This part houses the ball of a hand-operated propane valve and takes the gas hose. Datum: the ball's centre; x towards the hose, z up the stem.

- Ball: 13 mm.
- Seat: 12.85 mm ring, front at x = 4; its 8 x 2 mm O-ring is backed at x = 7.6. Passage 6.5 mm.
- Inlet fitting: M16x0.75 male, shoulder at x = -10.5, end at x = -5.
- Stem: enters from above; 6.52 mm journal, two O-rings of 1 mm cord on 5.05 mm grooves at z = 7.8 and 9.6.
- Gland: M8x0.5, 3.5 mm long, hexagon seated at z = 16.
- Lever: from z = 17.7 to 20; eye radius 6.5 mm. Its stop faces, out to 9.9 mm radius, arrive on the -x side at y = +3 (open) and y = -3 (shut). A 75 N shove acts at 61.5 mm.
- Hose: 10 mm bore, 9 mm clamp, 100 N pull.
- Tight at 150 kPa.
- 10,000 a year.

Barrel, neck, hose barb and stop post in one piece save joints that could leak or work loose. A hot forging in brass CW617N gives the neck and post, with 3° of draft on the post. Turning then cuts the bores, the threads and the barb.

The post is 6 mm wide, to meet both stop faces, and starts 0.7 mm outside the lever's eye. A shove of 75 N at 61.5 mm puts 641 N on it at 7.2 mm radius. A rib ties it to the neck up to z = 15, so it bends over only 3.8 mm: about 150 MPa. Hot-forged brass may yield at 140, so a trial shove has to prove it.

The 6.6 mm stem bore squeezes the O-rings by 22%. Above them a 20° cone opens to 7.5 mm, so the rings, 7.05 mm across, pass the gland's thread uncut and slide in.

The chamber is 14 mm. The barb's 11.2 mm crests stretch the hose by 12%, and their square faces look back at the body, against a pull.

CAD program (OpenSCAD, mm):

```openscad
// Valve body.

$fn = 96;

body_d = 18.5;
body_l = 21;
body_edge = 1;
neck_d = 10;
neck_top = 16;
forge_draft = 3;
post_x0 = -10.2;
post_x1 = -7.2;
post_w = 6;
post_top = 20.5;
post_fillet = 1.2;
rib_top = 15;
rib_drop = 4;
// for LPG hose of 10 mm bore
barb_d = 11.2;
barb_root_d = 9.8;
barb_l = 19.5;
barb_pitch = 4;
barb_count = 3;
barb_ramp = 1.8;
barb_root_w = 0.8;
barb_nose = 3.5;
relief_clear = 0.1;
valve_bore = 6.5;
chamber_d = 14;
seat_d = 13;
recess_x = 5;
recess_floor = 7.6;
body_m = 16;
body_relief = 1.1;
body_thread_l = 5.2;
stem_bore = 6.6;
// the O-rings, 7.05 across, clear the gland's thread and enter by this cone
lead_z = 10.3;
lead_angle = 20;
gland_m = 8;
gland_drill = 7.5;
neck_thread_l = 4.2;
barb_end = body_l / 2 + barb_l;
barb_steps = [for (i = [0 : barb_count - 1]) body_l / 2 + barb_pitch * (i + 1)];
lead_top = lead_z + (gland_drill - stem_bore) / 2 / tan(lead_angle);
mouth = -body_l / 2;
thread_end = mouth + body_thread_l;
tapped = neck_top - neck_thread_l;
eps = 0.01;

function arc(c, r, a0, a1, n = 24) =
    [for (i = [0 : n]) let (a = a0 + (a1 - a0) * i / n) c + r * [cos(a), sin(a)]];

// Side view of the post and rib, with every edge moved inwards by inset.
function post_outline(inset) =
    let (
        rib_angle = atan2(rib_drop, -post_x1),
        k = tan(45 - rib_angle / 2),
        r = post_fillet
    )
    concat(
        [
            [post_x0 + inset, chamber_d / 2 + inset],
            [-inset, chamber_d / 2 + inset],
            [-inset, rib_top - rib_drop - inset * k]
        ],
        arc([post_x1 + r, rib_top + r * k], r + inset, 270 - rib_angle, 180),
        arc([post_x1 - r, post_top - r], r - inset, 0, 90),
        arc([post_x0 + r, post_top - r], r - inset, 90, 180)
    );

// Revolves a profile of [x, radius] points about the X axis.
module revolve_x(profile) {
    rotate([0, 90, 0])
        rotate_extrude()
            polygon([for (p = profile) [p[1], p[0]]]);
}

// The post that stops the lever, with its rib to the neck; drafted from the forging's parting plane.
module stop_post() {
    inset = post_w / 2 * tan(forge_draft);
    middle = post_outline(0);
    end = post_outline(inset);
    n = len(middle);
    rotate([90, 0, 0])
        polyhedron(
            points = concat(
                [for (p = end) [p[0], p[1], -post_w / 2]],
                [for (p = middle) [p[0], p[1], 0]],
                [for (p = end) [p[0], p[1], post_w / 2]]
            ),
            faces = concat(
                [[for (i = [0 : n - 1]) i]],
                [for (j = [0, 1], i = [0 : n - 1])
                    let (next = (i + 1) % n)
                    [j * n + i, (j + 1) * n + i, (j + 1) * n + next, j * n + next]],
                [[for (i = [n - 1 : -1 : 0]) 2 * n + i]]
            )
        );
}

module body() {
    revolve_x(concat(
        [
            [mouth, 0],
            [barb_end, 0],
            [barb_end, barb_root_d / 2],
            [barb_end - barb_nose, barb_d / 2]
        ],
        [for (i = [barb_count - 1 : -1 : 0])
            let (x = barb_steps[i])
            each [
                [x, barb_d / 2],
                [x, barb_root_d / 2],
                [x - barb_root_w, barb_root_d / 2],
                [x - barb_root_w - barb_ramp, barb_d / 2]
            ]],
        [[body_l / 2, barb_d / 2]],
        arc([body_l / 2 - body_edge, body_d / 2 - body_edge], body_edge, 0, 90),
        [[mouth, body_d / 2]]
    ));
}

module neck() {
    cylinder(d = neck_d, h = neck_top);
}

// thread for the adapter, ball chamber, seat recess and passage
module passage() {
    revolve_x([
        [mouth - eps, 0],
        [barb_end + eps, 0],
        [barb_end + eps, valve_bore / 2],
        [recess_floor, valve_bore / 2],
        [recess_floor, seat_d / 2],
        [recess_x, seat_d / 2],
        [recess_x, chamber_d / 2],
        [thread_end + body_relief, chamber_d / 2],
        [thread_end + body_relief, body_m / 2 + relief_clear],
        [thread_end, body_m / 2 + relief_clear],
        [thread_end, body_m / 2],
        [mouth - eps, body_m / 2]
    ]);
}

// stem bore, with a lead-in for the O-rings under the gland's thread
module stem() {
    rotate_extrude()
        polygon([
            [0, 0],
            [stem_bore / 2, 0],
            [stem_bore / 2, lead_z],
            [gland_drill / 2, lead_top],
            [gland_drill / 2, tapped],
            [gland_m / 2, tapped],
            [gland_m / 2, neck_top + eps],
            [0, neck_top + eps]
        ]);
}

difference() {
    union() {
        body();
        neck();
        stop_post();
    }
    passage();
    stem();
}
```
